Background: a gauge wheel runs in a fork and picks up wet soil. Something behind the tyre has to knock off the big clods.

Datum: the axle's centre on the fork's outer face.

- Tyre 670 mm in diameter and 210 mm wide, its middle 157 mm inboard of the datum
- Fixing points on the fork's face: an M16 bolt at the axle and an M12 bolt 80 mm straight behind it
- Stay at least 80 mm from the tread, so that stones pass; stop clods that stand out more than 150 mm
- Reach across the whole tyre
- A clod pushes back with 1 kN at the middle of the tyre
- Can be taken off to remove the wheel
- Mud, stones and rain; 40 a year

One strip can do both jobs: its side lies on the fork and its tail is folded across behind the tyre. I cut it from 8 mm S355 and make a single bend, with an inside radius of 12 mm.

The side runs 410 mm back from the axle. The tail then reaches 330 mm inboard, 68 mm past the tyre's far side. It is skewed by 14 degrees so that clods slide along it towards the open end. The gap is about 100 mm at the near edge of the tread and 130 mm at the far one.

The strip is 115 mm high. A push of 1 kN at mid-tyre makes about 160 Nm, which is some 150 MPa at the M12 hole, the weakest section. That is well under yield.

Holes of 17.5 and 13.5 mm take the two bolts, so it comes off with spanners. The front corners are cut back by 25 mm.

The part in CadQuery (millimetres):

```python
"""Scraper. Own origin on the axle, on the fork's outer face."""

import math
import cadquery as cq

SCRAPER_T = 8
SCRAPER_H = 115
SCRAPER_BACK = 410
SCRAPER_W = 330
SCRAPER_SKEW = 14
SCRAPER_BOLT = 80
CLEAR = {3: 3.4, 4: 4.5, 5: 5.5, 6: 6.6, 8: 9, 10: 11, 12: 13.5, 16: 17.5}


def tan(angle):
    return math.tan(math.radians(angle))


nose = 45
radius = 12
skew = math.radians(SCRAPER_SKEW)
tip = (-SCRAPER_BACK - SCRAPER_W * tan(SCRAPER_SKEW), -SCRAPER_W)
far_tip = (tip[0] - SCRAPER_T * math.cos(skew), tip[1] + SCRAPER_T * math.sin(skew))
bend = (-SCRAPER_BACK, 0)
far_bend = (-SCRAPER_BACK - SCRAPER_T * tan((90 - SCRAPER_SKEW) / 2), SCRAPER_T)

result = (
    cq.Workplane("XY")
    .polyline([tip, bend, (nose, 0), (nose, SCRAPER_T), far_bend, far_tip])
    .close()
    .extrude(SCRAPER_H / 2, both=True)
    .edges(cq.selectors.NearestToPointSelector((*bend, 0)))
    .fillet(radius)
    .edges(cq.selectors.NearestToPointSelector((*far_bend, 0)))
    .fillet(radius + SCRAPER_T)
    .edges("|Y and >X")
    .chamfer(25)
    .copyWorkplane(cq.Workplane("XZ"))
    .pushPoints([(0, 0)])
    .circle(CLEAR[16] / 2)
    .cutThruAll()
    .pushPoints([(-SCRAPER_BOLT, 0)])
    .circle(CLEAR[12] / 2)
    .cutThruAll()
)
```
